- Backs a rubber cushion at the end stops of a robot's axes, and lets a worn cushion be changed.
- Sits flat on a cast iron lug. The flat area on a lug is at least about 71 × 59 mm, with two M6 threads 44 apart along its length.
- The rubber is bonded to the other side and should have as much area as the lug allows.
- Worst push: a shoulder motor at its peak of 7,840 N·m, 170 mm from the axis, gives 46 kN square onto the face.
- Dust, and some oil.
- 2,800 a year.

Rubber cannot be screwed down reliably, because it creeps under a screw head. So the screws clamp a steel plate, and the rubber is bonded to that.

The lug supports all but a 1 mm edge of the plate, so the plate is squeezed and hardly bent: 46,000 N over 70 × 60 mm is about 11 MPa. Mild steel 5 mm thick is ample, and stiff enough to hold the bond flat when the part is handled loose.

The outline is 70 × 60 mm, which fills the smallest lug face. Its corners are rounded to 6 mm. Two 6.6 mm holes, 44 apart, take the M6 screws.

The laser cuts outline and holes in one go. Tumbling breaks the edges, and zinc keeps rust from creeping under the bond.

The model, in build123d:

```python
"""Damper plate."""

import math
from collections import namedtuple
from build123d import *

def polar(radius, angle):
    return radius * math.cos(math.radians(angle)), radius * math.sin(math.radians(angle))


ORIGIN = (0, 0)
DRAFT = 1.5
LEAD_IN = 0.8
PITCH = {3: 0.5, 4: 0.7, 5: 0.8, 6: 1, 8: 1.25, 10: 1.5, 12: 1.75, 16: 2, 20: 2.5, 24: 3}
CLEAR = {3: 3.4, 4: 4.5, 5: 5.5, 6: 6.6, 8: 9, 10: 11, 12: 13.5, 16: 17.5, 20: 22, 24: 26}
TAP_DRILL = {3: 2.5, 4: 3.3, 5: 4.2, 6: 5, 8: 6.8, 10: 8.5, 12: 10.2, 16: 14, 20: 17.5, 24: 21}
WAYS = {"+X": (1, 0, 0), "-X": (-1, 0, 0), "+Y": (0, 1, 0), "-Y": (0, -1, 0), "+Z": (0, 0, 1), "-Z": (0, 0, -1)}
COUNTERSINK = 22.8
O_RING_LEAD_ANGLE = 30
DAMPER_SIZE = (70, 60)
DAMPER_PLATE_T = 5
DAMPER_HOLES = [(-22, 0), (22, 0)]
RIGHT_CHEEK = -120
LEFT_CHEEK = 180
Stop = namedtuple("Stop", "seat angle dampers lug")
STOPS = {"axis 2 front": Stop((398, 580), 90, (-37, 37), (-80, 80)), "axis 2 rear": Stop((63, 850), 32, (-69,), (RIGHT_CHEEK, -32)),
         "axis 3 up": Stop((135, 551), 105, (140,), (105, LEFT_CHEEK)), "axis 3 down": Stop((290, 572), 20, (140,), (105, LEFT_CHEEK))}
WAYS |= {name: (polar(1, stop.angle)[0], 0, polar(1, stop.angle)[1]) for name, stop in STOPS.items()}


def outline(points):
    """A closed outline through (u, v) corners; a third figure rounds that corner."""
    bends = []
    for before, (u, v, *radius), after in zip([points[-1], *points], points, [*points[1:], points[0]]):
        corner = Vector(u, v)
        back, ahead = (Vector(*before[:2]) - corner).normalized(), (Vector(*after[:2]) - corner).normalized()
        if radius and radius[0]:
            half = math.acos(back.dot(ahead)) / 2
            leg, rise = radius[0] / math.tan(half), radius[0] / math.sin(half) - radius[0]
            bends.append([corner + back * leg, corner + (back + ahead).normalized() * rise, corner + ahead * leg])
        else:
            bends.append([corner])
    return joined(bends)


def wrapped(circles):
    """The outline that runs anticlockwise round (u, v, radius) circles; a negative radius is a hollow."""
    normals = [math.atan2(b[1] - a[1], b[0] - a[0]) - math.acos((a[2] - b[2]) / math.dist(a[:2], b[:2])) for a, b in zip(circles, [*circles[1:], circles[0]])]
    bends = []
    for (u, v, radius), start, end in zip(circles, [normals[-1], *normals], normals):
        turn = (end - start) % math.tau if radius > 0 else -((start - end) % math.tau)
        bends.append([Vector(u + radius * math.cos(start + turn * f), v + radius * math.sin(start + turn * f)) for f in (0, 0.5, 1)])
    return joined(bends)


def joined(bends):
    with BuildSketch() as sketch:
        with BuildLine():
            for bend, following in zip(bends, [*bends[1:], bends[0]]):
                if len(bend) == 3:
                    ThreePointArc(*bend)
                if (following[0] - bend[-1]).length > 1e-6:
                    Line(bend[-1], following[0])
        make_face()
    return sketch.sketch


def panel(u0, u1, v0, v1, radius=0):
    return outline([(u0, v0, radius), (u1, v0, radius), (u1, v1, radius), (u0, v1, radius)])


def centred(size, radius=0, centre=ORIGIN):
    return panel(centre[0] - size[0] / 2, centre[0] + size[0] / 2, centre[1] - size[1] / 2, centre[1] + size[1] / 2, radius)


def oblong(ends, width):
    return wrapped([(*end, width / 2) for end in ends])


def drafted(sketch, z0, z1, edge=0, draft=DRAFT):
    """A plan outline drawn from z0 to z1 with foundry draft, its far edge rounded."""
    with BuildPart() as part:
        extrude(sketch, abs(z1 - z0), dir=(0, 0, 1), taper=draft)
        if edge:
            fillet(part.edges().group_by(Axis.Z)[-1], edge)
    return Pos(0, 0, z0) * (part.part if z1 > z0 else part.part.mirror(Plane.XY))


def spun(points):
    """The solid of a half section given as (radius, z) corners."""
    with BuildPart() as part:
        revolve(Plane.XZ * outline(points), Axis.Z)
    return part.part


def drill_point(d):
    return d / 2 / math.tan(math.radians(59))


def pilot(cut):
    """Diameter and depth of the drill that goes before a tap or a reamer."""
    if cut.kind == "ream":
        return cut.d - 0.3 if cut.d < 13 else round(cut.d) - 0.5, cut.depth + 0.6
    return TAP_DRILL[cut.d], cut.depth + (3 if cut.kind == "tap" else 4) * PITCH[cut.d]


def thread_depth(cut):
    return cut.depth + (2 * PITCH[cut.d] if cut.kind == "tap through" else 0)


def cutter(cut):
    """What one feature takes away, with its mouth at the origin."""
    if cut.kind == "pad":
        return drafted(centred(cut.d), 0, cut.depth + 1, draft=0)
    if cut.kind == "slot":
        return drafted(oblong([(0, side * (cut.d[0] - cut.d[1]) / 2) for side in (1, -1)], cut.d[1]), 0, -cut.depth, draft=0)
    r, depth = cut.d / 2, cut.depth
    if cut.kind == "face":
        return spun([(0, 0), (r, 0), (r, depth + 1), (0, depth + 1)])
    if cut.kind == "seat":
        return spun([(0, 0), (0, -depth), (r, -depth), (r, -LEAD_IN), (r + LEAD_IN, 0)])
    if cut.kind == "lead-in":
        slope = math.tan(math.radians(O_RING_LEAD_ANGLE))
        return spun([(0, 0), (0, -depth - 1), (r - slope, -depth - 1), (r + depth * slope, 0)])
    if cut.kind == "groove":
        return spun([(cut.cored / 2, 0), (cut.cored / 2, -depth), (r, -depth), (r, 0)])
    if cut.kind == "countersunk":
        return spun([(0, 0), (0, -depth), (r, -depth), (r, r - COUNTERSINK / 2), (COUNTERSINK / 2, 0)])
    if cut.kind in ("bore", "spot", "drill"):
        return spun([(0, 0), (0, -depth - drill_point(cut.d) * (cut.kind == "drill")), (r, -depth), (r, 0)])
    (d, deep), depth = pilot(cut), thread_depth(cut)
    return spun([(0, 0), (0, -deep - drill_point(d)), (d / 2, -deep), (d / 2, -depth), (r, -depth), (r, 0)])


def facing(place, up):
    """The place with its z along up."""
    return Plane(place, x_dir=(0, 1, 0) if up in ("+X", "-X", *STOPS) else (1, 0, 0), z_dir=WAYS[up]).location


def machine(cuts):
    """Takes a table of machined features out of the part that is being built."""
    for faces in (True, False):
        tools = [facing(place, cut.up) * cutter(cut) for cut in cuts.values() if (cut.kind == "face") == faces for place in cut.places]
        if tools:
            add(tools, mode=Mode.SUBTRACT)


def pierced(blank, *holes):
    """A flat outline less (diameter, places) patterns of holes and less other sketches."""
    with BuildSketch() as sketch:
        add(blank)
        for hole in holes:
            if isinstance(hole, tuple):
                with Locations(*hole[1]):
                    Circle(hole[0] / 2, mode=Mode.SUBTRACT)
            else:
                add(hole, mode=Mode.SUBTRACT)
    return sketch.sketch


def damper_flat(hole):
    return pierced(centred(DAMPER_SIZE, 6), (hole, DAMPER_HOLES))


flat = damper_flat(CLEAR[6])
thickness = DAMPER_PLATE_T
cuts = None

with BuildPart() as part:
    extrude(flat, thickness, dir=(0, 0, 1))
    machine(cuts or {})

result = part.part
```
